- One of two pivots on which a sealed camera shell tilts in a fork. Wires pass through one, and a gear drives the other.
- Positions from the head's centre plane, along the pivot:
  - 15 to 21: shell wall with a 12 mm hole. Inside, a step lies 6.62 mm from the axis
  - 21.5 to 29.5: fork wall, with an O-ring of 1.5 mm cord on the pivot, then a bearing 12 × 18 × 4 that ends at 29.5
  - 29.5: circlip for a 12 mm shaft
  - from 32: gear with a 10 mm bore, flat 4.42 mm from the axis
  - 36.5: side cap
- Torque 0.8 N m. Two wires of 1.6 mm.
- Water at 1 bar between shell and fork.
- 300 a year, alike on both sides.

Water stands in the gap between shell and fork, so the pivot seals on both sides of it. It is turned from 304 stainless, and the 12 mm diameter is ground for the bearing and the fork's moving O-ring. In the shell wall a groove with a 9.7 mm root squeezes a 1.5 mm cord by 23%.

The pivot goes in from inside the shell. Its 16 mm flange bears on the inner wall and the circlip on the bearing, so the pivot needs no screw through a sealed wall. A flat on the flange rests against the shell's step and carries the tilt torque.

Outside the bearing it steps down to 10 mm with a second flat, by which the gear drives it. A 6 mm bore passes the wires and leaves 1.85 mm of wall under the groove. It ends at 35.5, short of the side cap.

Two edges would do harm if they were sharp. The wires turn at the bore's outer mouth and rub on it as the shell tilts, so both mouths are rounded by 0.5 mm. The fork's O-ring climbs the circlip groove's inner edge, at 29.5, as the pivot goes in, and a square step of 0.25 mm can cut it, so this edge is rounded by 0.2 mm. The circlip pulls on the other edge, which stays square.

CAD program (FreeCAD, mm):

```python
"""Trunnion. Along z from the head's centre plane. It goes in from inside the shell, with an O-ring in its round seat. A flat keys its flange to a step in the shell, another its gear."""

import math
import FreeCAD as App
import Part
from FreeCAD import Vector

FORK_FLOOR = 29.5
FORK_X = 36.5
SHELL_X = 21
SHELL_WALL = 6
TRUNNION_FLAT = 4.4
TRUNNION_D, TRUNNION_BORE, TRUNNION_KEY, TRUNNION_FLANGE, TRUNNION_GROOVE = 11.99, 6, 6.6, (16, 1.5), (9.7, 17, 19.1)


def outline(*corners):
    """A polygon in the xz plane; a third number rounds that corner."""
    points = [Vector(c[0], 0, c[1]) for c in corners]
    bends = []
    for i, (corner, p) in enumerate(zip(corners, points)):
        if len(corner) > 2:
            r = corner[2]
            u = (points[i - 1] - p).normalize()
            v = (points[(i + 1) % len(points)] - p).normalize()
            half = u.getAngle(v) / 2
            reach = r / math.tan(half)
            bends.append((p + u * reach, p + (u + v).normalize() * (r / math.sin(half) - r), p + v * reach))
        else:
            bends.append((p,))
    edges = []
    for bend, following in zip(bends, bends[1:] + bends[:1]):
        if len(bend) > 1:
            edges.append(Part.Arc(*bend).toShape())
        edges.append(Part.LineSegment(bend[-1], following[0]).toShape())
    return Part.Face(Part.Wire(edges))


def turned(*corners):
    """Revolves a profile of (diameter, z) about z."""
    return outline(*[(c[0] / 2, *c[1:]) for c in corners]).revolve(Vector(0, 0, 0), Vector(0, 0, 1), 360)


d, wall, (flange, high), (root, low, top) = TRUNNION_D, SHELL_X - SHELL_WALL, TRUNNION_FLANGE, TRUNNION_GROOVE
pin = turned((TRUNNION_BORE, wall - high, 0.5), (flange, wall - high), (flange, wall - 0.3), (flange - 0.6, wall), (d, wall), (d, low), (root, low), (root, top), (d, top),
             (d, FORK_FLOOR, 0.2), (11.5, FORK_FLOOR), (11.5, FORK_FLOOR + 1.1), (d, FORK_FLOOR + 1.1), (d, FORK_FLOOR + 2), (11.4, FORK_FLOOR + 2.5),  # the fork's O-ring climbs the rounded edge
             (9.98, FORK_FLOOR + 2.5), (9.98, FORK_X - 1.3), (9.4, FORK_X - 1), (TRUNNION_BORE, FORK_X - 1, 0.5))  # the bore's mouths are round for the wires
for flat, start, end in ((TRUNNION_KEY, wall - high, wall), (TRUNNION_FLAT, FORK_FLOOR + 2.5, FORK_X)):
    pin = pin.cut(Part.makeBox(flange - flat, 2 * flange, end - start, Vector(-flange, -flange, start)))

result = pin.removeSplitter()
Part.show(result)
```
